Design the wheel body for a pool-cleaning robot that rolls on four free wheels. We need 200,000 a year.

Datum: the wheel's inner face, z outward along the axle.
- A soft tread ring, 110 mm outside, is moulded onto the wheel and covers z 2 to 32. Its inside is 104.4 mm across at z 2 and narrows 0.6° per side; over the last 2.4 mm it has a lip 98 mm across.
- A bearing bush sits in the hub up to z 22. It is 12 mm across at z 0 and narrows 0.6° per side.
- A soft cap needs a 17 mm hole from z 22 to 27.
- A flat disc closes the back at z 0 to 2, with a 99.8 mm spigot reaching z 4.5.

Set down full of water on the pool's edge, the robot can put 45 N on one wheel. It lives in chlorinated water and sun, and should trap little water.

ASA stands sun and pool water, and at 200,000 a year it is injection moulded.

The wheel is a shell open at the back, so it draws straight off its core and the disc hides the hollow. Rim, face and hub keep walls of roughly 2 to 3 mm, which cool evenly, but the rim's front corner, inside the tread's lip, is 4.3 mm thick: it cools last and can sink at the face. Before the mould is cut, the hollow must run on to z 29.5 there, out to 46.8 mm radius, which leaves walls of about 2.5 mm. The rim's outside follows the tread ring, with a step for its lip.

Five spokes, 9 mm wide, join hub and rim. Each is hollow: the windows beside it have 1.9 mm walls that run back to z 7, which makes the spoke a stiff channel without a thick section. All but a few cubic centimetres of water drain through the windows. They stop at 43 mm radius and leave a closed ring of face behind the rim, so the 45 N spreads between spokes.

The face is dished 1 in 7, from z 32 near the rim to z 27 at the hub. The cap's seat therefore lies 5 mm behind the tread's outer edge, safe from walls. The hub's taper matches the bush and also frees the core.

The part in CadQuery (millimetres):

```python
"""Wheel."""

from math import cos, radians, sin, sqrt, tan
import cadquery as cq

LEAST_DRAFT = 0.6
WHEEL_W = 32
DISC_T = 2
WHEEL_RIM_R, WHEEL_WALL, TYRE_LIP_R, TYRE_LIP_T = 52.2, 2.2, 49, 2.4
SPOKES, SPOKE_W, WINDOW_R, WINDOW_BACK = 5, 9, 43, 7
HUB_FACE = 27
HUB_SEAT = 22
HUB_BORE = 17
DISH_R, DISH = 11, 1 / 7
BUSH_D = 12


def lean(height, angle):
    return height * tan(radians(angle))


def turned(points):
    """A profile of radii and heights, revolved about Z."""
    return cq.Workplane("XZ").polyline(points).close().revolve(360, (0, 0, 0), (0, 1, 0))


def around(tool):
    """The same tool at every window."""
    return cq.Workplane("XY").polarArray(0, 0, 360, SPOKES).eachpoint(lambda loc: tool.val().moved(loc))


X = (1, 0, 0)


def wheel_window(grow=0.0):
    """One opening between two spokes, about +Y."""
    half = radians(180 / SPOKES)
    side = SPOKE_W / 2 - grow
    radius = WINDOW_R + grow
    apex = side / sin(half)
    length = sqrt(radius**2 - side**2) - side / tan(half)
    x, y = length * sin(half), apex + length * cos(half)
    return (
        cq.Sketch()
        .segment((0, apex), (x, y))
        .arc((x, y), (0, radius), (-x, y))
        .close()
        .assemble()
        .vertices(">Y")
        .fillet(4 + grow)
        .reset()
        .vertices("<Y")
        .fillet(9 + grow)
        .reset()
    )


def bush_seat(z, tight=0.0):
    """A point of the taper on which the bush is pressed into the wheel."""
    return BUSH_D / 2 + tight - lean(z, LEAST_DRAFT), z


REBATE = WHEEL_W - TYRE_LIP_T
RIM_PROFILE = [(WHEEL_RIM_R, DISC_T), (WHEEL_RIM_R - lean(REBATE, LEAST_DRAFT), REBATE), (TYRE_LIP_R, REBATE), (TYRE_LIP_R - 0.1, WHEEL_W)]
RIM_BORE = [(WHEEL_RIM_R - WHEEL_WALL, DISC_T), (WHEEL_RIM_R - WHEEL_WALL - 0.3, REBATE - WHEEL_WALL)]

front = WHEEL_W
window_wall = (
    cq.Workplane("XY", origin=(0, 0, front))
    .placeSketch(wheel_window(1.9))
    .extrude(WINDOW_BACK - front, taper=1)
)
room = turned(
    [(8.3, DISC_T), *RIM_BORE, (TYRE_LIP_R - WHEEL_WALL, REBATE - WHEEL_WALL),
     (WINDOW_R, front - WHEEL_WALL - 0.5), (15, HUB_FACE - WHEEL_WALL), (10.8, HUB_FACE - WHEEL_WALL), (10.6, HUB_SEAT - 2), (8.6, HUB_SEAT - 3)]
).cut(around(window_wall))

# Bevel round a window, on the slope of the dished face
dish = cq.Plane(origin=(0, 0, HUB_FACE - DISH * DISH_R), xDir=X, normal=(0, -DISH, 1))
bevel = (
    cq.Workplane(dish)
    .placeSketch(*(
        wheel_window(grow).moved(cq.Location(cq.Vector(0, 0, height)))
        for height, grow in ((-1.4, -0.3), (1.2, 1.9))
    ))
    .loft(ruled=True)
)

window = (
    cq.Workplane("XY", origin=(0, 0, front + 1))
    .placeSketch(wheel_window())
    .extrude(WINDOW_BACK - front - 2, taper=1)
)
wheel = (
    turned(
        [(BUSH_D / 2 + 0.4, DISC_T), *RIM_PROFILE,
         (DISH_R + (front - HUB_FACE) / DISH, front), (DISH_R, HUB_FACE), (HUB_BORE / 2 + 0.4, HUB_FACE), (HUB_BORE / 2, HUB_FACE - 0.4),
         (HUB_BORE / 2 - lean(HUB_FACE - HUB_SEAT, LEAST_DRAFT), HUB_SEAT), bush_seat(HUB_SEAT), bush_seat(DISC_T + 0.4)]
    )
    .cut(room)
    .cut(around(window))
    .cut(around(bevel))
)

result = wheel
```
